The cup carries a mower's cutter motor and moves up and down 40 mm to set the cutting height; it must sink by its own weight, 12 N in all. Datum: motor axis, and z = 0 at the blades. The motor, 56 mm in diameter, stands shaft down on z = 34, with a 22 mm pilot 2 mm deep, four M4 screws on a 36 mm circle, and a 22 x 7 mm shaft seal below. The cutter's hub turns under the seal, up to z = 23. Two fixed 7.8 mm rods stand at x = ±63; their spacing may be 0.2 mm off. A nut round an 18 mm screw lifts at (−57, 35), from below, at z = 100.5; it is 24 mm across, and a 3 mm web stands out from it toward −y. A blade shield is screwed on at z = 19.5, on a 56 mm circle. A bellows with a 65 mm cuff is tied round the foot. Room above the bellows: x ±79, y ±60, with corners of 41 mm radius, but only to y = 48 behind the nut, where two fixed ribs keep it from turning. Wet clippings surround the foot. 20,000 a year.

Sinking freely is the hard part, because the weight hangs 63 mm from whichever rod guides it. I guide on the rod beside the lifting nut only, with a sleeve 52.5 mm long that takes a 10 mm plain bush at each end. It slides as long as friction stays below 52.5 / (2 x 63) = 0.42, and a plastic bush on ground steel is well under that. The other sleeve has a bore of 8.3 mm or more and only stops the cup from turning, so an error of 0.2 mm in the rods' spacing cannot jam it.

The cup is moulded in PP-GF30 with 3 mm walls and floor. A 3.5 mm yoke with two ribs joins it to the sleeves and rests on the nut, so it can also ride upward. The motor's screw holes have O-ring pockets, and the seal has its seat below the floor. A notch in the rim lets the lead out. Four bosses underneath carry the shield.

CAD program (build123d, mm):

```python
"""Motor cup. Two plain bushes guide it on the rod beside the lift screw; the other rod has play, and only keeps it from turning."""

import math
from build123d import *

WALL = 3
DRAFT = 1.5
PIN_DRAFT = 0.6
CORNER_R = WALL / 2
ROOT_R = WALL / 4
CUTTER_Y = -176
MOTOR_SCREW_R = 18
SHIELD_SCREW_R = 28
CUP_R, CUP_FLOOR, CUP_TOP, YOKE, SLEEVE_END, SLEEVE_TOP, SHIELD_Z = 34, 31, 104, 3.5, 70.5, 123, 17
ROD_X = 63
ROD_D = 7.8
LIFT_AT = (-57, -141)
LIFT_D = 18
BUSH_SEAT = 9.92
PILOT = {2.9: 2.3, 3.5: 2.8, 4.2: 3.35}


def tan(degrees):
    return math.tan(math.radians(degrees))


def polar(r, degrees, about=(0, 0)):
    return about[0] + r * math.cos(math.radians(degrees)), about[1] + r * math.sin(math.radians(degrees))


def pairs(spots):
    """Each place and its mirror image across x = 0."""
    return [(side * x, *rest) for x, *rest in spots for side in ((1, -1) if x else (1,))]


def oblong(x0, x1, y0, y1, r=0):
    return [(x1, y0, r), (x1, y1, r), (x0, y1, r), (x0, y0, r)]


def outline(corners, z=0, inset=0):
    """The outline through corners (x, y, radius), counter-clockwise, drawn in by inset."""
    spots, turns = [Vector(c[0], c[1], z) for c in corners], []
    for k, spot in enumerate(spots):
        come, go = (spot - spots[k - 1]).normalized(), (spots[(k + 1) % len(spots)] - spot).normalized()
        angle = math.atan2(come.cross(go).Z, come.dot(go))
        left = Vector(0, 0, 1).cross(come + go).normalized()
        corner = spot + left * (inset / math.cos(angle / 2))
        r = max(corners[k][2] - math.copysign(1, angle) * inset, 0.3) if corners[k][2] else 0
        reach, bulge = r * abs(math.tan(angle / 2)), math.copysign(r / math.cos(angle / 2) - r, angle)
        turns.append((corner - come * reach, corner + left * bulge, corner + go * reach, r))
    edges = []
    for turn, after in zip(turns, turns[1:] + turns[:1]):
        edges += [Edge.make_three_point_arc(*turn[:3])] if turn[3] else []
        edges.append(Edge.make_line(turn[2], after[0]))
    return Wire(edges)


def block(corners, z0, z1, inset=0, draft=DRAFT):
    """A drafted extrusion: it has the outline at z0 and narrows toward z1."""
    return Solid.make_loft([outline(corners, z0, inset), outline(corners, z1, inset + abs(z1 - z0) * tan(draft))], ruled=True)


def peg(d, z0, z1, at=(0, 0), draft=PIN_DRAFT):
    """A round boss or core pin: d across at z0, narrowing toward z1."""
    base, high = Plane((*at[:2], z0), x_dir=(1, 0, 0), z_dir=(0, 0, z1 - z0)), abs(z1 - z0)
    return Solid.make_cone(d / 2, d / 2 - high * tan(draft), high, base) if draft else Solid.make_cylinder(d / 2, high, base)


def hole(d, z0, z1, at=(0, 0)):
    return peg(d, z0, z1, at, 0)


def pilot(screw, mouth, end, at):
    """The cored hole of a thread-forming screw."""
    return peg(PILOT[screw], mouth, end, at)


def sealed_hole(face, far, at):
    """The hole of an M4 screw, with the pocket of a 4 x 1 O-ring in the face that lies on the motor."""
    return peg(4.4, far, face, at, -0.5) + peg(6.4, face, face + math.copysign(0.8, far - face), at, 2)


def rib(a, b, thick, z0, z1, draft=PIN_DRAFT):
    """A straight rib from a to b: thick at z0, thinner toward z1."""
    a, b = Vector(*a[:2]), Vector(*b[:2])
    across = Vector(0, 0, 1).cross(b - a).normalized() * (thick / 2)
    return block([(p.X, p.Y, 0) for p in (a - across, b - across, b + across, a + across)], z0, z1, draft=draft)


def turned(profile):
    """The solid that a profile of (radius, z) sweeps round the z axis."""
    return Solid.revolve(Face(Wire.make_polygon([(r, 0, z) for r, z in profile])), 360, Axis.Z)


def sharp_edges(shape, inside, low, high):
    """The edges at which two faces meet at over 25 degrees, in an inside corner or an outside one, with their middles between two heights."""
    sides, found = {}, ShapeList()
    for face in shape.faces():
        for edge in face.edges():
            sides.setdefault(edge, []).append(face)
    for edge, faces in sides.items():
        if len(faces) == 2 and low - 0.01 < (middle := edge @ 0.5).Z < high + 0.01:
            first, second = (face.normal_at(middle) for face in faces)
            if first.get_angle(second) > 25 and (first.cross(second).dot(edge % 0.5) < 0) == inside:
                found.append(edge)
    return found


def inside_corners(shape, low=-math.inf, high=math.inf):
    return sharp_edges(shape, True, low, high)


def outside_corners(shape, low=-math.inf, high=math.inf):
    return sharp_edges(shape, False, low, high)


def eased(solid, r, low=-math.inf, high=math.inf):
    """The solid with its outside corners between two heights rounded."""
    return solid.fillet(r, outside_corners(solid, low, high))


BEARING_D = 22
SEAL_WIDE = 7
PILOT_HIGH = 2
HUB_ZS = (5, 8, 13, 23)
MOTOR_SCREWS = [polar(MOTOR_SCREW_R, 90 * k) for k in range(4)]
SHIELD_SCREWS = [polar(SHIELD_SCREW_R, 45 + 90 * k) for k in range(4)]
MOTOR_Z = CUP_FLOOR + WALL
SLEEVE_D = 15.4
SLEEVE_BUSH = 9
CUP_FOOT_R = CUP_R - (CUP_TOP - CUP_FLOOR) * tan(1)
LIFT_FROM_CUTTER = (LIFT_AT[0], LIFT_AT[1] - CUTTER_Y)


def lead_gap():
    """The notch by which the motor's lead leaves the cup."""
    return block(oblong(-5, 5, CUP_R - 6, CUP_R + 14), CUP_TOP, CUP_TOP - 13, draft=3)


yoke_z, rods = CUP_TOP - YOKE, pairs([(ROD_X, 0)])
steady, guide = rods
x, y = LIFT_FROM_CUTTER
yoke = [(ROD_X + 10, -9, 7), (ROD_X + 10, 9, 7), (22, 41, 20), (x + 9, y + 12.5, 10), (x - 13, y + 12.5, 12), (-ROD_X - 10, -9, 7), (-22, -41, 20), (22, -41, 20)]
with BuildPart() as cup:
    add(block(yoke, CUP_TOP, yoke_z))
    add([turned([(0, CUP_TOP), (CUP_R, CUP_TOP), (CUP_FOOT_R, CUP_FLOOR + 1.2), (CUP_FOOT_R - 1, CUP_FLOOR), (0, CUP_FLOOR)]), peg(27, CUP_FLOOR + 1, HUB_ZS[3] + 0.5),
         *[peg(SLEEVE_D, CUP_TOP, end, at) for at in rods for end in (SLEEVE_END, SLEEVE_TOP)]])
    fillet(inside_corners(cup.part, high=CUP_FLOOR), ROOT_R)
    fillet(inside_corners(cup.part), CORNER_R)
    add([rib((-ROD_X + 3, dy), (ROD_X - 3, dy), 2.2, CUP_TOP - 1, yoke_z - 5) for dy in (-3.5, 3.5)])
    fillet(inside_corners(cup.part, yoke_z - 4), ROOT_R)
    add([*[peg(7.4, CUP_FLOOR + 1, SHIELD_Z + 2.5, at) for at in SHIELD_SCREWS],
         *[rib((x + dx, y - 17), (x + dx, y - 12.6), 2.8, yoke_z + 1, yoke_z - 4, 5) for dx in (-3.4, 3.4)]])  # these straddle the nut's web, and keep it from turning until the fixed ribs behind it are fitted
    add([eased(peg(2 * (CUP_R - WALL), CUP_TOP, MOTOR_Z, draft=1), CORNER_R, high=MOTOR_Z), peg(BEARING_D + 0.02, MOTOR_Z, MOTOR_Z - PILOT_HIGH - SEAL_WIDE),
         peg(BEARING_D + 0.3, MOTOR_Z, MOTOR_Z - PILOT_HIGH), hole(19, 20, MOTOR_Z),
         lead_gap(), peg(LIFT_D + 1.5, CUP_TOP, yoke_z, (x, y)), peg(ROD_D + 0.5, SLEEVE_TOP, SLEEVE_END, steady, -PIN_DRAFT),
         peg(ROD_D + 0.4, SLEEVE_TOP, SLEEVE_END, guide, -PIN_DRAFT),
         *[hole(BUSH_SEAT, end, end + way * SLEEVE_BUSH, guide) for end, way in ((SLEEVE_END, 1), (SLEEVE_TOP, -1))],
         *[sealed_hole(MOTOR_Z, CUP_FLOOR, at) for at in MOTOR_SCREWS], *[pilot(3.5, SHIELD_Z + 2.5, CUP_FLOOR + 0.5, at) for at in SHIELD_SCREWS]],
        mode=Mode.SUBTRACT)

result = cup.part
```
